This part carries a robot arm on a cart's deck; the arm weighs 38.5 kg and lifts 10 kg. Heights are from the deck; 1,500 are needed a year.

- Deck: four M10 bolts with 20 mm washers and two 8 mm dowels, all on a 185 mm circle, dowels at 45° to the bolts.
- First joint: outside diameter 152 mm, with a 145.9 mm spigot that enters 9 mm below a rim at height 62. Ten M6 screws on a 131 mm circle stand in this part, at 8 kN each. One radial M3 screw, 4.5 mm below the rim, fixes the angle; seen from above, it sits 7° clockwise from the point opposite the socket, which two of the M6 screws straddle.
- Supply: an M20 × 1.5 panel socket facing sideways. Its plug has a 34 mm nut, which must clear the deck.
- Inside: room for the wires and two plug pairs.
- Load: 400 N m in an emergency stop, tilting or about the vertical axis.
- Dust, splashes, and hands on the edges.

Turning this from a solid 220 × 62 mm blank would start with 6.4 kg of aluminium, most of it chips. At 1,500 a year a gravity die casting in A356 pays, with only the interfaces machined.

The foot is 220 mm across and 20 mm thick. The arm can tilt it in any direction. Over a diagonal of the bolts this adds most, about 400 / 0.185 = 2.2 kN to one bolt, which is little for an M10.

The wire room is cored from above, 131 to 133 mm wide over a 10 mm floor. A boss runs down the wall at each M6 thread. Cast A356 is soft, so the threads take 12 mm of screw, two diameters.

The socket sits on a flat 107 mm from the axis and 27 mm up, which leaves 10 mm under the plug's nut. Its boss is about 37 mm wide, and the hole opens into the wire room. The sole's edge and the edges of the flat are broken 0.5 mm for hands.

The model, in CadQuery:

```python
"""Base."""

import math
import cadquery as cq

DRAFT = math.tan(math.radians(1))
EDGE_BREAK = 0.5  # on cut edges that a hand meets
COUPLING_SCREWS = 10
LOCATING_ANGLE = -7

# the coupling of the module that stands on the base
neck = 152
pilot = 146
recess = 9
coupling_circle = 131

d = 220
foot = 20
high = 62
circle = 185
bolt_clear = 11
dowel = 8
root = 4
blend = 2.5
room = 134
floor = 10
boss_wide = 37
boss_high = 46
boss_corner = 3
boss_face = 107
socket_at = 27
longer = 3  # its coupling screws go two diameters into the soft cast alloy

BASE_FLAT = cq.Plane(origin=(-boss_face, 0, socket_at), xDir=(0, -1, 0), normal=(-1, 0, 0))  # the socket's seat, +y up


def turned(points):
    """A round piece from the corners (diameter, z) of its half section."""
    return cq.Workplane("XZ").polyline([(wide / 2, z) for wide, z in points]).close().revolve(360, (0, 0), (0, 1))


def base_room(inset):
    """The room for the wires, with a boss for each coupling screw"""
    return (
        cq.Sketch()
        .circle(room / 2 - 2 * inset)
        .parray(coupling_circle / 2, 0, 360, COUPLING_SCREWS)
        .circle(8 + 2 * inset, mode="s")
        .reset()
        .vertices()
        .fillet(7 - 2 * inset)
    )


def edge_cutter(start, on):
    """The section that breaks an edge of the socket's flat, at its start."""
    plane = cq.Plane(origin=start, xDir=(-1, 0, 0), normal=cq.Vector(*on) - cq.Vector(*start))
    return cq.Workplane(plane).transformed(rotate=(0, 0, -45)).rect(EDGE_BREAK * math.sqrt(2), 4 * EDGE_BREAK)


# boss for the socket
boss_top = (boss_wide + 1) / 2 - (boss_high - foot + 2) * math.tan(math.radians(1.5))
boss = (
    cq.Workplane("YZ", origin=(-d / 2, 0, 0))
    .polyline([
        (-(boss_wide + 1) / 2, foot - 2),
        ((boss_wide + 1) / 2, foot - 2),
        (boss_top, boss_high),
        (-boss_top, boss_high),
    ])
    .close()
    .extrude((d - room) / 2 - 2)
    .edges("|X and >Z")
    .fillet(boss_corner)
    .intersect(cq.Workplane(obj=cq.Solid.makeCone(d / 2 - 0.3, d / 2 - 0.3 - 1.5 * DRAFT * high, high)))
)

# casting
base = (
    turned([
        (0, 0),
        (d, 0),
        (d - 3 * DRAFT * foot, foot),
        (neck + 3 * DRAFT * (high - foot), foot),
        (neck, high),
        (0, high),
    ])
    .edges(cq.selectors.RadiusNthSelector(1))
    .fillet(root)
    .edges(cq.selectors.RadiusNthSelector(-2))
    .fillet(1)
    .union(boss)
)
base = base.edges(
    cq.selectors.BoxSelector((-82, -20, foot - 1), (-70, 20, boss_high + 1))
    + cq.selectors.BoxSelector((-100, -20, foot - 1), (-82, 20, foot + 1))
).fillet(blend)

deep = high + 2 - floor
core = (
    cq.Workplane("XY", origin=(0, 0, floor))
    .placeSketch(base_room(0.7 * DRAFT * deep), base_room(0).moved(cq.Location((0, 0, deep))))
    .loft(ruled=True)
    .rotate((0, 0, 0), (0, 0, 1), 180 / COUPLING_SCREWS)
)
base = (
    base.cut(core)
    .edges(cq.selectors.BoxSelector((-room / 2, -room / 2, floor - 0.01), (room / 2, room / 2, floor + 0.01)))
    .fillet(3)
)

# port
base = base.cut(turned([
    (0, high - recess),
    (pilot, high - recess),
    (pilot, high - 0.3),
    (pilot + 0.6, high),
    (0, high),
]))

# flat for the socket
base = base.cut(cq.Workplane(BASE_FLAT).box(2 * boss_wide, 2 * high, 5, centered=(True, True, False)))

# Round the foot's lower edge, drawn on past the cast rim.
base = base.cut(turned([(d - 2 * EDGE_BREAK, 0), (d + 2, EDGE_BREAK + 1), (d + 2, 0)]))

# The square edges of the socket's flat: over the boss, and along the sole.
low = foot + blend
edge_root, edge_top = (boss_wide / 2 + side * 0.75 * DRAFT * (boss_high - low) for side in (1, -1))
over = [
    (-boss_face, edge_root, low),
    (-boss_face, edge_top, boss_high),
    (-boss_face, -edge_top, boss_high),
    (-boss_face, -edge_root, low),
]
path = cq.Wire.makePolygon([cq.Vector(*p) for p in over]).fillet(boss_corner)
base = base.cut(edge_cutter(over[0], over[1]).sweep(path))
base = base.cut(
    edge_cutter((-boss_face, -boss_wide, 0), (-boss_face, boss_wide, 0)).extrude(2 * boss_wide)
)

# bolt holes and dowel holes
foot_top = cq.Workplane("XY", origin=(0, 0, foot))
base = (
    base.copyWorkplane(foot_top)
    .polarArray(circle / 2, 45, 360, 4)
    .hole(bolt_clear)
    .copyWorkplane(foot_top)
    .polarArray(circle / 2, 90, 360, 2)
    .cskHole(dowel, dowel + 2 * EDGE_BREAK, 90)
)

# coupling threads: M6, the tap and the drill each go 1.6 further
m, drilled, run_out = 6, 5, 1.6
engaged = 1.5 * m + longer
thread = turned([
    (0, 0),
    (m, 0),
    (m, -engaged - run_out),
    (drilled, -engaged - run_out),
    (drilled, -engaged - 2 * run_out),
    (0, -engaged - 2 * run_out - drilled / 2 * math.tan(math.radians(20))),
]).val()
base = (
    base.copyWorkplane(cq.Workplane("XY", origin=(0, 0, high - recess)))
    .polarArray(coupling_circle / 2, 180 / COUPLING_SCREWS, 360, COUPLING_SCREWS)
    .cutEach(lambda loc: thread.moved(loc), True)
)

# locating hole
base = base.cut(
    cq.Workplane("YZ", origin=(pilot / 2 - 0.5, 0, high - recess / 2))
    .circle(3.1 / 2)
    .extrude((neck - pilot) / 2 + 1)
    .rotate((0, 0, 0), (0, 0, 1), LOCATING_ANGLE)
)

# socket thread: M20 x 1.5
base = base.copyWorkplane(cq.Workplane(BASE_FLAT)).cboreHole(18.5, 20, 9 + 2.4, boss_face - room / 2 + 3)

result = base
```
